- Carries battery current from a slide-in pack to a toy quadcopter's control board, one for each pole. Datum: board's underside z 0, nose +y, mm.
- Board: 0.8 thick, with a plated hole 1.7 across at y −16.5 for each pole. The poles are 8 apart.
- Below the board, a frame floor from z −2.7 to −3.4 has an opening from y −20.6 to −15.4.
- Pack's contact plate: faces the tail at y −17.8 and is met at z −13.5. It lies 0.7 inside the pack's tail wall, behind a window 5.4 wide.
- The pack arrives from the nose and may grow 0.3 toward the tail in humid air. A hard push carries it up to 0.6 past its latched place, to a stop.
- Behind the pack, a wall stands at y −21.2.
- Push on the plate: 1.5 to 2.5 N.
- Current: up to 8 A.
- 200,000 a year.

Eight amperes and a steady push call for a metal that both conducts and springs. Phosphor bronze strip, 0.35 mm thick, is stamped, formed and nickel plated.

The foot lies flat under the board for soldering. It narrows to a 1.2 mm tine that bends up through the hole, where the solder holds it in shear. Under a flat foot alone, the push would peel the joint. At y −20 the leaf turns down through the floor's opening. It then slants forward to a rounded crest that reaches through the pack's window, and a short tail turns back behind it.

The leaf is 4 mm wide, which leaves 0.7 mm on each side in the window. Over its 13.5 mm drop it gives about 1.9 N/mm. Set to bend 0.9 mm, it presses with 1.7 N, and with 2.3 N once the pack has grown. Bending stress at 2.3 N is about 380 MPa. A pack pushed as far as the stop bends the leaf 1.5 mm, and the stress peaks at about 475 MPa. Spring-temper strip bears both. At 2.3 N the leaf also levers the tine down with about 10 N. That is 4 MPa on the solder in the hole. Solder shears at 30 or so, but under a steady push it can creep at a tenth of that. So the tine's end, which stands 0.8 mm above the board, is bent over toward the nose before soldering, to hook on the board. The spring is made with it straight, to pass through the hole.

The program draws the leaf free, as it is formed. Formed with its crest just touching the plate, it wouldn't press at all. So the bend under the board is closed from 90° to about 86°, and the free crest stands at y −16.9.

CAD program (CadQuery, mm):

```python
"""Contact spring. A leaf whose foot is soldered under the board, and anchored through it by a tine."""

import math
import cadquery as cq

PLAY = 0.1
WALL = 0.9
BOX_DEPTH = 8
HOLDER_H = 16
HOLDER_FLOOR = -BOX_DEPTH - HOLDER_H + WALL
DRAWER_FROM = -18.5
DRAWER_WALL = 0.6
CONTACT_Y = DRAWER_FROM + DRAWER_WALL + PLAY
CONTACT_H = 5
SPRING_W, SPRING_T, SPRING_BEND_R, SPRING_Y, SPRING_SLOPE, SPRING_TAIL = 4, 0.35, 0.7, -20, 30, 2
SPRING_SET = 0.9  # the plate bends the free crest back this far
TINE_W, TINE_H, TINE_HOLE_D, TINE_HOLE_Y = 1.2, 1.6, 1.7, -16.5
BOARD_Z = -4.6


def spring_line():
    """The corners (y, z) of a contact spring's middle line as fitted, from its tine to its tail; z counts from the board's underside."""
    foot, tine, slope = -SPRING_T / 2, TINE_HOLE_Y + SPRING_BEND_R / 2, math.radians(SPRING_SLOPE)
    crest_y = CONTACT_Y - SPRING_T / 2 + (SPRING_BEND_R + SPRING_T / 2) * (1 / math.cos(slope) - 1)
    crest_z = HOLDER_FLOOR + CONTACT_H - BOARD_Z
    return [(tine, TINE_H), (tine, foot), (SPRING_Y, foot), (SPRING_Y, crest_z + (crest_y - SPRING_Y) / math.tan(slope)), (crest_y, crest_z),
            (crest_y - SPRING_TAIL * math.sin(slope), crest_z - SPRING_TAIL * math.cos(slope))]


def free_line():
    """The same corners as formed: the bend under the board is closed until the crest stands nearer the nose by its set."""
    fitted = spring_line()
    (bend_y, bend_z), crest_z = fitted[2], fitted[4][1]
    lean = math.asin(SPRING_SET / (bend_z - crest_z))
    return [*fitted[:3], *[(bend_y + (y - bend_y) * math.cos(lean) - (z - bend_z) * math.sin(lean),
                            bend_z + (y - bend_y) * math.sin(lean) + (z - bend_z) * math.cos(lean)) for y, z in fitted[3:]]]


SHOULDER_Y = TINE_HOLE_Y - TINE_HOLE_D / 2

corners = free_line()
path = cq.Wire.makePolygon([cq.Vector(0, y, z) for y, z in corners]).fillet(SPRING_BEND_R + SPRING_T / 2)
shoulders = (
    cq.Workplane("XY", origin=(0, SHOULDER_Y, 0))
    .rarray(SPRING_W + TINE_W, 1, 2, 1)
    .box(SPRING_W, SPRING_W, 3 * TINE_H, centered=(True, False, True))
)
spring = (
    cq.Workplane("XY", origin=(0, corners[0][0], TINE_H))
    .rect(SPRING_W, SPRING_T)
    .sweep(path)
    .cut(shoulders)
)

result = spring
```
